In a small steering drive, one part carries the output shaft's rear bearing housing and the gearmotor, and so sets the distance between their gears.

Positions are from the shaft's axis, y upward:
- Bearing housing: 28 mm pilot at (0, 0); three M4 screws on a 21 mm radius at 30, 150 and 270 deg.
- Gearmotor: 21 mm pilot at (0, -45); M4 screws at (±14, -36) and (±14, -76).
- Four posts with 6 mm spigots at (±27, -36) and (±27, -80); an M4 screw enters each from behind.
- The gears have module 1 and 0.2 mm of backlash, and push apart with up to 91 N. Their tangential force is 250 N.
- The cover leaves 72 mm of width at the posts.
- Dry indoor use; 200 a year.

The distance between the two pilots matters most: 0.1 mm too little there takes up to 0.07 mm out of the 0.2 mm of backlash (2 x tan 20° x 0.1). The forces are small, so a flat plate of 3.04 mm 5052 aluminium is enough and needs no bends.

The laser cuts the outline and the screw holes. It leaves 0.4 mm a side in the 28 and 21 mm bores. These are then finished on the mill, together with the four 6 mm spigot holes, in one set-up, so all six seats share one datum.

The seven holes for the housing's and motor's screws are 4.5 mm. They have clearance because the pilots locate those parts. The plate is round above, with a 31 mm radius about the shaft, and 66 mm wide below. That leaves 3 mm of metal outside the spigot holes and 3 mm of air to the cover on each side.

The model, in FreeCAD:

```python
"""Bearing plate."""

import FreeCAD as App
import Part
from FreeCAD import Vector
from math import cos, radians, sin, tan

SIDES = (1, -1)
PLATE_T = 3.04
CLEAR = {3: 3.4, 4: 4.5, 5: 5.5, 6: 6.6}
MODULE = 1
WHEEL_TEETH = 72
PINION_TEETH = 18
CENTRES = MODULE * (WHEEL_TEETH + PINION_TEETH) / 2
BRIDGE_R = 31
BRIDGE_X = 33
BRIDGE_END = -88
SPACERS = [(s * 27, y) for y in (-36, -80) for s in SIDES]
SPACER_SPIGOT = 6
MOTOR_PILOT = 21
MOTOR_SCREWS = [(s * 14, y) for y in (9, -31) for s in SIDES]
REAR_PILOT = 28
REAR_SCREW_R = 21


def outline(corners):
    """The edges along corners (x, y), or (x, y, radius) where they are rounded."""
    ends = []
    for i, corner in enumerate(corners):
        p = Vector(*corner[:2])
        if len(corner) == 2:
            ends.append((p,))
            continue
        r = corner[2]
        a, b = [(Vector(*corners[k][:2]) - p).normalize() for k in (i - 1, i + 1)]
        half = a.getAngle(b) / 2
        middle = p + (a + b).normalize() * (r * (1 / sin(half) - 1))
        ends.append((p + a * (r / tan(half)), middle, p + b * (r / tan(half))))
    edges = []
    for i, e in enumerate(ends):
        if i > 0:
            edges.append(Part.makeLine(ends[i - 1][-1], e[0]))
        if len(e) == 3:
            edges.append(Part.Arc(*e).toShape())
    return edges


def both_sides(half):
    return half + [(-c[0], *c[1:]) for c in half[::-1]]


def polar(r, angle):
    return r * cos(radians(angle)), r * sin(radians(angle))


REAR_SCREWS = [polar(REAR_SCREW_R, a) for a in (30, 150, 270)]
MOTOR_HOLES = [(x, y - CENTRES) for x, y in MOTOR_SCREWS]
BRIDGE_SEATS = [((0, 0), REAR_PILOT), ((0, -CENTRES), MOTOR_PILOT), *((c, SPACER_SPIGOT) for c in SPACERS)]


def bridge_blank():
    edges = outline(both_sides([(BRIDGE_R, 0), (BRIDGE_X, -28, 10), (BRIDGE_X, BRIDGE_END, 6)]))
    edges.append(Part.Arc(Vector(-BRIDGE_R, 0, 0), Vector(0, BRIDGE_R, 0), Vector(BRIDGE_R, 0, 0)).toShape())
    return Part.Face(Part.Wire(edges))


plate = bridge_blank().extrude(Vector(0, 0, PLATE_T))
holes = [(at, CLEAR[4]) for at in REAR_SCREWS + MOTOR_HOLES] + BRIDGE_SEATS
for (x, y), d in holes:
    plate = plate.cut(Part.makeCylinder(d / 2, PLATE_T + 2, Vector(x, y, -1)))

result = plate
Part.show(result)
```
